A telescopic stay holds the rear door of a patrol robot open, and this bracket anchors it to the body. It is welded to the back of a 2 mm aluminium ledge, 26 mm wide, that frames the door opening. The stay's pin runs parallel to the door's hinge, 20 mm behind the ledge's back. The middle of its 12 mm wide eye lies 18 mm inside the opening, measured from the ledge's edge. A 6 mm shoulder screw with an M5 thread goes through the eye, and its shoulder stands on the bracket, 6 mm from the eye's middle. A lock nut on the bracket's other side holds it. Door weight and wind pull with up to 60 N along the stay, 27° out of the ledge's plane. It is needed 100 times a year.

The bracket needs one face to weld and one at right angles for the screw, and plain angle has both. I saw a 30 mm length of 30 × 30 × 2 mm 6063, which welds to the ledge.

The screw's face lies 12 mm inside the opening, so the flat leg bridges 12 mm and still laps the ledge by 18 mm for its weld. The hole is 5.2 mm, for the M5 thread, and sits 20 mm up the other leg, midway along it. The 6 mm shoulder cannot enter and bears on the face.

Of the 60 N, 54 N run along the ledge. Acting 20 mm behind it, they twist the flat leg with 1.1 N m, about 27 MPa of shear; the outward 27 N add some 24 MPa of bending. That is acceptable even where welding has softened the alloy. A hard shove against the open door could bend this bracket.

The part in FreeCAD (millimetres):

```python
"""Stay bracket. The ledge's back is y = 0 and its edge x = 12; the screw's shoulder stands on x = 0.
LEDGE_BACK and the depths in PROP_ENDS count from the body's outer face."""

import FreeCAD as App
import Part
from FreeCAD import Vector

SHEET = 2
DOOR_RECESS = 6
PROP_ENDS = [(50, -30), (-106, -16)]
PROP_BRACKET = 30
STAY_HOLE = 5.2
X = Vector(1, 0, 0)

LEDGE_BACK = -2 * SHEET - DOOR_RECESS
BRACKET_PIN = (LEDGE_BACK - PROP_ENDS[0][1], 0)
leg = PROP_BRACKET
length = PROP_BRACKET
pin = BRACKET_PIN

corners = [(0, 0), (leg, 0), (leg, SHEET), (SHEET, SHEET), (SHEET, leg), (0, leg)]
outline = Part.makePolygon([Vector(x, y, -length / 2) for x, y in corners + corners[:1]])
bar = Part.Face(outline).extrude(Vector(0, 0, length))
bar = bar.cut(Part.makeCylinder(STAY_HOLE / 2, SHEET, Vector(0, *pin), X))

result = bar
Part.show(result)
```
